On top of a three-jaw gripper, a lid keeps dust and swarf out of the greased drive and comes off when grease is topped up. It lies flush in a round recess, 35.3 mm across and 2 mm deep. From the centre, three M3 threads sit at radius 12.5, midway between the jaws, for countersunk screws with 5.5 mm heads. The jaws, 120 degrees apart and 10 mm wide, stand up through the lid's plane; their inner ends come in to radius 11 and go out to radius 17, and their lower noses slide 0.3 mm beneath it. Rental use means knocks and wiping down. Make 1,000 a year.

The flush recess settles a 2 mm thickness, so this is a flat sheet part. I take stainless 304, which stands knocks and wiping without a coating. It is laser-cut, which needs no tool at this volume, then countersunk and polished.

The disc is 34.8 mm across, 0.25 mm clear of the recess all round. Three notches, 10.5 mm wide, let the jaws through with about 0.25 mm a side. They end at radius 10.4, which leaves 0.6 mm before a closed jaw. That is more than the 0.25 mm by which the lid can shift in its recess, so the lid is never a stop, and a wider gap would only let in more dirt. Their corners have 0.5 mm radii.

The lid doesn't keep all dirt out. Even with the jaws closed, dust and fine swarf can get in through the 0.6 mm behind each. With the jaws right out, each notch lies open for 6.6 mm behind its jaw, and dust and swarf can fall into the greased drive. No fixed lid can close that gap, because the jaws need the room to come in. So the gripper has to be wiped down with its jaws closed, and where swarf falls during work, a guard above must keep it off the open notches. With the jaws out, the lid alone doesn't meet the need. A shutter on each jaw could cover the notch. Under the lid it would have only the 0.3 mm above the nose, where fine swarf could jam it, but a thin plate can slide on top of the lid. At 10.5 mm wide and 7 mm long, it ends at radius 10 with the jaws out, 0.4 mm past the notch's end, and at radius 4 with them closed, while three such plates would only meet at radius 3. It needs a fixing on the jaw and takes up room above the lid. The lead engineer has to choose between living with these two rules and having such shutters added to the jaws.

The countersinks are 6.3 mm wide, so that the 5.5 mm heads, with their short straight rims, sink flush. They go 1.35 mm deep and leave 0.65 mm of straight hole. At 3.6 mm, the holes give the M3 screws some room to find their threads.

The part in CadQuery (millimetres):

```python
"""Cover."""

import cadquery as cq

JAWS = 3
PITCH = 360 / JAWS
COVER_D = 34.8
COVER_T = 2
NOTCH_W, NOTCH_R, NOTCH_FILLET = 10.5, 10.4, 0.5  # they end close behind the closed jaws, to let in less dirt
SCREW_R = 12.5
SCREW_SINK_D, SCREW_HOLE_D = 6.3, 3.6


def cover_blank():
    """A disc with a notch for each jaw."""
    return (
        cq.Workplane("XY")
        .circle(COVER_D / 2)
        .extrude(COVER_T)
        .faces(">Z")
        .workplane(origin=(0, 0, COVER_T))
        .polarArray(NOTCH_R + COVER_D / 2, 0, 360, JAWS)
        .rect(COVER_D, NOTCH_W)
        .cutThruAll()
        .edges("|Z")
        .fillet(NOTCH_FILLET)
    )


result = (
    cover_blank()
    .faces(">Z")
    .workplane(origin=(0, 0, COVER_T))
    .polarArray(SCREW_R, PITCH / 2, 360, JAWS)
    .cskHole(SCREW_HOLE_D, SCREW_SINK_D, 90)
)
```
